Middle housing of a small servo, 50,000 a year, used dry. x runs from the output axis, z from the top cover's seat.

- Covers close it at z = 0 and −16.7; outline 40 × 20 mm, R1.5, centred on x = 10. Four 1.7 mm screws pass through on 35 × 15 mm. The upper cover is 38.5 × 18.3 mm inside its rim, with corner columns down to z = 1. The lower one has tongues 0.85 mm thick and 1.2 mm high, 0.9 mm inside the outline; between them, at x = −10, the case's rim presses on the lead's rubber grommet, 5.4 mm wide.
- x = 0: ball bearing 6 × 10 × 3, inner ring 7.2, standing at z = 1.8. A sensor 13 mm across hangs below, screwed up at x = 6.2, y = ±5.6, z = −7.4; its 4 mm neck ends at z = 0.1, and its 3.2 mm post passes up through the bearing.
- x = 11.1: bush 4 × 2, top at z = 0.3. Over it a gear, 15.72 across, fills z = 0.3 to 1.3 and slides in sideways.
- x = 20.1: fixed pin, 1.5 mm. Its gear rests at z = 4.3 and is hollow below, 7.6 across.
- x = 20.55: motor 16 × 20, face at z = −2.5, boss 4.97, M1.6 screws at y = ±5.5; pinion 4.38 across, up to z = 1.3.
- Circuit board, 16.6 wide, top at z = −14.
- Stall, for seconds: 200 N on the bearing, 108 N on the bush.

The fixed pin stands almost over the motor's pinion, so the deck needs a bridge there. I mould the case in glass-filled nylon, with a 2.5 mm deck and a tapered hood, 7.4 mm at its foot, inside the hollow gear. The pin goes 2 mm into the hood, with 0.7 mm of nylon under it. A window lets the sliding gear reach the pinion; the mould's core forms it from below, so no slide is needed.

The bearing sits on a hollow boss. 200 N at 1.5 mm over a section modulus of about 17.6 mm³ gives 17 MPa. A flat on the boss's collar and a gap in the back lip let the gear in.

Moulded centres would wander, so the boss and both pin seats are milled in one set-up and the motor's pilot is reamed. Ledges stop the board, and a rib stiffens the deck under the bush. Beside the motor the end wall thins to about 1.1 mm.

The part in FreeCAD (millimetres):

```python
"""Middle case, drawn at its place in the servo: the brief's x = 0 is x = -10 here, and its z = 0 is z = 26.4. The back is +Y."""

import math
import FreeCAD as App
import Part
from FreeCAD import Vector

LENGTH = 40
WIDTH = 20
CORNER = 1.5
SEAM_Z, DECK_Z = 9.7, 26.4
DRAFT = 0.5
WALL = 1.5
DECK = 2.5
EDGE = 0.3  # round of the case's shoulder
LEAD_IN = 0.3
LIP_INSET, LIP_WIDTH, LIP_HEIGHT = 0.9, 0.85, 0.9
LIP_PLAY = 0.05
SCREW_X, SCREW_Y = 17.5, 7.5
CORNERS = [(i * SCREW_X, j * SCREW_Y) for i in (-1, 1) for j in (-1, 1)]
CLEARANCE_D, PAD_D = 1.9, 3.5
COLUMN_D = 4
PILOT_D = 1.35
POT_SCREW_L = 5
TIP_ROOM = 0.8
RIB, INSIDE_ROUND, FLOOR_ROUND = 0.9, 0.5, 0.3
BOSS_PLAY = 0.015
UNDER_DECK = DECK_Z - DECK
HEAD_ROOM_D = 3.4
TONGUE_HEIGHT = 1.2
MOTOR_PINION = (0.3, 12, 0.3, 0.02)
WHEEL_1 = (0.3, 51, -0.3, 0.05)
PINION_2, WHEEL_3 = (0.3, 12, 0.2, 0.04), (0.3, 48, -0.2, 0)
PINION_3, OUTPUT_WHEEL = (0.4, 13, 0.25, 0.04), (0.4, 42, 0, 0)


def centres(pinion, wheel):
    return pinion[0] * ((pinion[1] + wheel[1]) / 2 + pinion[2] + wheel[2])


def tip_r(gear):
    return gear[0] * (gear[1] / 2 + 1 + gear[2])


OUTPUT_X = -10
MIDDLE_X = OUTPUT_X + centres(PINION_3, OUTPUT_WHEEL)
FAR_X = MIDDLE_X + centres(PINION_2, WHEEL_3)
MOTOR_X = MIDDLE_X + centres(MOTOR_PINION, WHEEL_1)
PIN_TOP = 38.5
FAR_PIN_L = 9.8
SOCKET_D = 1.485
BUSH_D = 4
BUSH_L = 2
BREAK = 0.1  # half the chamfer on the lip and at the mouths of the pin seats
WHEEL_1_Z = 26.7
HUB_TOP = 31.8
CUP_ROOF = 1.1
PINION_2_Z = HUB_TOP - CUP_ROOF
MOTOR_PINION_Z = 26.1
BEARING_BORE = 6
BEARING_W = 3
INNER_RING_D = 7.2
LOWER_BEARING_Z = 28.2
HOOD_D, HOOD_TOP, HOOD_BOSS_D, HOOD_DRAFT = 7.4, 29.4, 4.4, 4
HOOD_ROOM_TOP, WINDOW_SLOPE = 28, 10  # the window's roof rises outward, and leads gear 1 in
GEAR_1_ROOM = tip_r(WHEEL_1) + 0.2  # to each side of its way in, from the back of the case
CROSS_RIB_Z = 21.2
MOTOR_D = 16
MOTOR_BOSS_H = 1
MOTOR_PILOT_D, MOTOR_PILOT_L, MOTOR_ROOM = 5, MOTOR_BOSS_H + 0.1, 0.2
MOTOR_SCREW_Y = 5.5
MOTOR_SCREW_HOLE = 1.9
MOTOR_SCREW_SUNK = 1.4
POT_Z = 18.4
POT_BUSH_D = 4
POT_BUSH_TOP = 26.5
POT_POST_D = 3.2
POT_EAR, POT_EAR_T, POT_BOSS_D = (6.2, 5.6), 0.6, 3.4
BOARD_Z, BOARD_T = 11.2, 1.2
LEDGES, LEDGE_PROUD = (-12, MIDDLE_X), 0.9
COLLAR_W = 5.9


def lean(height, angle=DRAFT):
    return height * math.tan(math.radians(angle))


def rectangle(x, y, length, width, radius=0):
    """The (x, y, radius) corners of a rectangle centred on x, y."""
    a, b = length / 2, width / 2
    return [(x + a, y - b, radius), (x + a, y + b, radius), (x - a, y + b, radius), (x - a, y - b, radius)]


def outline(corners, z, inset=0):
    """A closed wire at level z, set in; the (x, y, radius) corners are square and run counterclockwise."""
    arcs = []
    for i, (x, y, radius) in enumerate(corners):
        before, after = corners[i - 1], corners[(i + 1) % len(corners)]
        u = Vector(x - before[0], y - before[1], 0).normalize()
        v = Vector(after[0] - x, after[1] - y, 0).normalize()
        turn = 1 if u.cross(v).z > 0 else -1
        p = Vector(x, y, z) + (v - u) * (turn * inset)
        r = radius - turn * inset if radius else 0
        middle = p + (v - u) * (r * (1 - math.sqrt(0.5)))
        arcs.append((p - u * r, middle, p + v * r, r))
    edges = []
    for i, (start, middle, end, r) in enumerate(arcs):
        edges.append(Part.LineSegment(arcs[i - 1][2], start).toShape())
        if r:
            edges.append(Part.Arc(start, middle, end).toShape())
    return Part.Wire(edges)


def drafted(corners, z0, z1, angle=DRAFT):
    """An outline at level z0, extruded up to z1; it shrinks on the way by the draft angle, or grows if that is negative."""
    return Part.makeLoft([outline(corners, z0), outline(corners, z1, lean(z1 - z0, angle))], True, True)


def edges_at(shape, z):
    return [e for e in shape.Edges if abs(e.CenterOfMass.z - z) < 1e-4]


def case_outline(inset):
    return rectangle(0, 0, LENGTH - 2 * inset, WIDTH - 2 * inset, max(CORNER - inset, 0.9))


def room_outline(inset, column_d):
    """The case's outline, set in, less the four corner columns."""
    a, b, r = LENGTH / 2 - inset, WIDTH / 2 - inset, column_d / 2
    c, d = SCREW_X - r, SCREW_Y - r
    return [(a, d, INSIDE_ROUND), (c, d, r), (c, b, INSIDE_ROUND),
            (-c, b, INSIDE_ROUND), (-c, d, r), (-a, d, INSIDE_ROUND),
            (-a, -d, INSIDE_ROUND), (-c, -d, r), (-c, -b, INSIDE_ROUND),
            (c, -b, INSIDE_ROUND), (c, -d, r), (a, -d, INSIDE_ROUND)]


def turned(points, x=0, y=0):
    """A solid of revolution about the upright axis at x, y through (radius, z) points."""
    profile = [Vector(x + r, y, z) for r, z in points]
    face = Part.Face(Part.makePolygon(profile + profile[:1]))
    return face.revolve(Vector(x, y, 0), Vector(0, 0, 1), 360)


def cored(d, z0, z1, x, y):
    """A core pin, d across at z0, that tapers toward z1."""
    return turned([(0, z0), (d / 2, z0), (d / 2 - lean(abs(z1 - z0)), z1), (0, z1)], x, y)


def trimmed(shape, point, normal):
    """The shape without what lies beyond a plane, on the side of its normal."""
    return shape.cut(Part.makeCylinder(LENGTH, LENGTH, point, normal))


POT_SCREWS = [(OUTPUT_X + POT_EAR[0], side * POT_EAR[1]) for side in (-1, 1)]
MOTOR_SCREWS = [(MOTOR_X, side * MOTOR_SCREW_Y) for side in (-1, 1)]
DECK_BUSH_Z = WHEEL_1_Z - BUSH_L
DECK_SEATS = [(MIDDLE_X, BUSH_D, DECK_Z, DECK_BUSH_Z), (FAR_X, SOCKET_D, PINION_2_Z, PIN_TOP - FAR_PIN_L)]
BOSS_D, BOSS_TOP = BEARING_BORE - BOSS_PLAY, LOWER_BEARING_Z + BEARING_W


def hood_blank(z0, z1):
    return Part.makeCone(HOOD_D / 2 - lean(z0 - DECK_Z, HOOD_DRAFT), HOOD_D / 2 - lean(z1 - DECK_Z, HOOD_DRAFT), z1 - z0, Vector(FAR_X, 0, z0))


def motor_relief(z0, z1):
    """Room round the motor's can, widening from z0 toward z1."""
    r = MOTOR_D / 2 + MOTOR_ROOM
    return turned([(0, z0), (r, z0), (r + lean(abs(z1 - z0)), z1), (0, z1)], MOTOR_X)


def middle_case_room(stock=0):
    """All that opens to the underside of the middle case."""
    room = drafted(room_outline(WALL, COLUMN_D), SEAM_Z, UNDER_DECK)
    room = room.makeFillet(FLOOR_ROUND, edges_at(room, UNDER_DECK))
    # Rebate for the bottom cover's tongues; over the grommet the rim keeps its full width
    rebate_top = SEAM_Z + TONGUE_HEIGHT + 0.15
    rebate = drafted(room_outline(LIP_INSET - LIP_PLAY, COLUMN_D), SEAM_Z, rebate_top)
    rebate = rebate.cut(drafted(rectangle(-LENGTH / 2, 0, 4 * WALL, COLLAR_W), SEAM_Z, rebate_top, -DRAFT))
    room = room.fuse(rebate).removeSplitter()
    # Ledges for the board
    ribs = [drafted(rectangle(x, side * (WIDTH / 2 - WALL), RIB, 2 * LEDGE_PROUD), BOARD_Z + BOARD_T, UNDER_DECK, -DRAFT)
            for x in LEDGES for side in (-1, 1)]
    # Cross rib under the bush
    ribs.append(drafted(rectangle(MIDDLE_X, 0, RIB, WIDTH), CROSS_RIB_Z, UNDER_DECK, -DRAFT))
    # Bosses of the potentiometer, each tied to its wall by a rib
    boss_z = POT_Z + POT_EAR_T
    for x, y in POT_SCREWS:
        ribs.append(Part.makeCone(POT_BOSS_D / 2, POT_BOSS_D / 2 + lean(UNDER_DECK - boss_z), UNDER_DECK - boss_z, Vector(x, y, boss_z)))
        ribs.append(drafted(rectangle(x, y + math.copysign(POT_BOSS_D / 2, y), RIB, POT_BOSS_D), boss_z, UNDER_DECK, -DRAFT))
    for rib in ribs:
        room = room.cut(rib)
    more = [cored(PILOT_D, boss_z, POT_Z + POT_SCREW_L + TIP_ROOM, x, y) for x, y in POT_SCREWS]
    more.append(motor_relief(UNDER_DECK - FLOOR_ROUND, SEAM_Z))
    # Pilots of the potentiometer and of the motor, and the room of the motor pinion
    bush, post, pilot, mouth = POT_BUSH_D / 2 + LIP_PLAY, POT_POST_D / 2 + 0.25, MOTOR_PILOT_D / 2 - stock, MOTOR_PILOT_D / 2 + LEAD_IN
    more.append(turned([(0, UNDER_DECK), (bush + LEAD_IN, UNDER_DECK), (bush, UNDER_DECK + LEAD_IN), (bush, POT_BUSH_TOP + 0.3),
                        (post + lean(BOSS_TOP - POT_BUSH_TOP, 1), POT_BUSH_TOP + 0.5), (post, BOSS_TOP), (0, BOSS_TOP)], OUTPUT_X))
    pinion = tip_r(MOTOR_PINION) + 0.17
    more.append(turned([(0, UNDER_DECK), (mouth, UNDER_DECK), (pilot, UNDER_DECK + mouth - pilot), (pilot, UNDER_DECK + MOTOR_PILOT_L),
                        (pinion + 0.03, MOTOR_PINION_Z), (pinion, HOOD_ROOM_TOP), (0, HOOD_ROOM_TOP)], MOTOR_X))
    # Window for gear 1, drawn down through the deck
    window = hood_blank(UNDER_DECK, HOOD_TOP)
    for normal in (Vector(1, 0, lean(1, 1)), Vector(lean(1, WINDOW_SLOPE), 0, 1)):
        window = trimmed(window, Vector(MIDDLE_X + GEAR_1_ROOM, 0, HOOD_ROOM_TOP), normal)
    more.append(window)
    for x, y in MOTOR_SCREWS:
        more.append(Part.makeCylinder(MOTOR_SCREW_HOLE / 2, DECK - MOTOR_SCREW_SUNK, Vector(x, y, UNDER_DECK)))
    for x, y in CORNERS:
        more.append(cored(CLEARANCE_D + 2 * lean(UNDER_DECK - SEAM_Z), SEAM_Z, UNDER_DECK, x, y))
    for shape in more:
        room = room.fuse(shape)
    return room.removeSplitter()


def pin_seats(seats, stock=0):
    """Flat-floored seats with their lead-in; stock is what the moulding leaves on wall and floor for the cutter."""
    solids = []
    for x, d, mouth, floor in seats:
        r, way = d / 2 - stock, math.copysign(1, floor - mouth)
        lead = 2 * BREAK + stock
        solids.append(turned([(0, mouth), (r + lead, mouth), (r, mouth + way * lead), (r, floor - way * stock), (0, floor - way * stock)], x))
    return solids


def bearing_boss(stock):
    """The lower bearing's boss on a collar that bears its inner ring; a flat on the collar lets gear 1 pass."""
    r, collar = BOSS_D / 2 + stock, INNER_RING_D / 2
    boss = turned([(0, DECK_Z), (collar + lean(LOWER_BEARING_Z - DECK_Z, HOOD_DRAFT), DECK_Z), (collar, LOWER_BEARING_Z), (r, LOWER_BEARING_Z),
                   (r, BOSS_TOP - LEAD_IN - stock), (BOSS_D / 2 - LEAD_IN, BOSS_TOP), (0, BOSS_TOP)], OUTPUT_X)
    return trimmed(boss, Vector(MIDDLE_X - GEAR_1_ROOM, 0, LOWER_BEARING_Z), Vector(1, 0, lean(1)))


stock = 0

lip_top = DECK_Z + LIP_HEIGHT
case = drafted(case_outline(0), SEAM_Z, DECK_Z)
case = case.makeFillet(EDGE, edges_at(case, DECK_Z))

# Lip for the top cover, with a round pad at each corner
up = Vector(0, 0, LIP_HEIGHT)
lip = Part.Face(outline(case_outline(LIP_INSET), DECK_Z)).extrude(up)
lip = lip.makeChamfer(2 * BREAK, edges_at(lip, lip_top))
inside = Part.Face(outline(case_outline(LIP_INSET + LIP_WIDTH), DECK_Z)).extrude(up)
for x, y in CORNERS:
    inside = inside.cut(Part.makeCylinder(PAD_D / 2, LIP_HEIGHT, Vector(x, y, DECK_Z)))
lip = lip.cut(inside)

# Gap in the back lip, through which gear 1 slides in and out flat
gap = 2 * (GEAR_1_ROOM + LEAD_IN)
lip = lip.cut(Part.makeBox(gap, 2 * WALL, LIP_HEIGHT, Vector(MIDDLE_X - gap / 2, WIDTH / 2 - LIP_INSET - WALL, DECK_Z)))
case = case.fuse(lip)
case = case.fuse(bearing_boss(stock))

# The hood
case = case.fuse(hood_blank(DECK_Z, HOOD_TOP))
case = case.fuse(Part.makeCone(HOOD_BOSS_D / 2, HOOD_BOSS_D / 2 - lean(PINION_2_Z - HOOD_TOP, HOOD_DRAFT), PINION_2_Z - HOOD_TOP,
                               Vector(FAR_X, 0, HOOD_TOP)))
case = case.removeSplitter()

case = case.cut(middle_case_room(stock))
for seat in pin_seats(DECK_SEATS, stock):
    case = case.cut(seat)
for x, y in MOTOR_SCREWS:
    case = case.cut(Part.makeCylinder(HEAD_ROOM_D / 2, MOTOR_SCREW_SUNK, Vector(x, y, DECK_Z - MOTOR_SCREW_SUNK)))
for x, y in CORNERS:
    case = case.cut(cored(CLEARANCE_D, lip_top, UNDER_DECK, x, y))

result = case.removeSplitter()
Part.show(result)
```
